Here is the trigger of a fuse's striker: a thin link that holds back a spring-loaded pin for years, then melts in milliseconds when the fuse's current moves to it.

Datum is the outer face of the pin's tip. The tip is brass, 1.5 mm thick, with a 0.45 mm hole on the axis, and a paper disc lies 1 mm above it. The link runs down through the spring and through a ceramic plug with a 1 mm hole. From 59.2 to 65.2 mm a steel sleeve, 2 mm across, is crimped on it and bears on the plug. There is free space below.

The pull is 79 N. Current reaches the sleeve through a nichrome wire, 0.45 mm thick, which must outlast this link. The parts are threaded together from the pin's end. 20,000 a year.

The link must be strong and yet melt first, which calls for a hard wire with fair resistance and a small section. Hard stainless, 0.4 mm thick, has 0.126 mm². The spring loads it to 630 MPa, well within what such wire bears, and it is thinner than the nichrome that feeds it.

The wire is straightened, headed and cut. The head is 0.7 mm across and 0.4 mm high, so it cannot pass the pin's hole and stays below the paper disc. It bears on only 0.226 mm² of brass, at 350 MPa, and may bed in a little. Each one therefore needs a proof load.

The other end stays round for threading. As the sleeve is crimped on, the last 2 mm is flattened to 0.7 × 0.18 mm. That keeps the full section, and it backs up the crimp, as the flat is too wide to pull through.

The part in FreeCAD (millimetres):

```python
"""Holding wire. The head bears on the pin's tip, and the flattened end behind the eyelet."""

import FreeCAD as App
import Part
from FreeCAD import Vector

BODY_L, UNDERSIZE = 537, 0.5
CONTACT_L = 33.5
CAP_T = 1.2
RECESS_H = 0.5
PIN_SUNK = 1
FLANGE_T = 5
HOUSING_L = 51
PLUG_L = 3
WIRE_D = 0.4
HEAD_D = 0.7
HEAD_H = 0.4
SPADE_W, SPADE_T, SPADE_L = 0.7, 0.18, 2  # its end, flattened behind the eyelet
EYELET_L = 6
SHOULDER = (BODY_L - UNDERSIZE) / 2
FACE = SHOULDER + CONTACT_L
RECESS = FACE - RECESS_H
MOUTH = RECESS - CAP_T - FLANGE_T
FLOOR = MOUTH - HOUSING_L
TIP = RECESS - PIN_SUNK
ANCHOR = FLOOR - PLUG_L - EYELET_L
flattened = True

head = Part.makeCylinder(HEAD_D / 2, HEAD_H)
shank = Part.makeCylinder(WIRE_D / 2, TIP - ANCHOR, Vector(0, 0, ANCHOR - TIP))
end_z = ANCHOR - TIP - SPADE_L
if flattened:
    end = Part.makeBox(SPADE_T, SPADE_W, SPADE_L, Vector(-SPADE_T / 2, -SPADE_W / 2, end_z))
else:
    end = Part.makeCylinder(WIRE_D / 2, SPADE_L, Vector(0, 0, end_z))

wire = head.multiFuse([shank, end]).removeSplitter()

result = wire
Part.show(result)
```
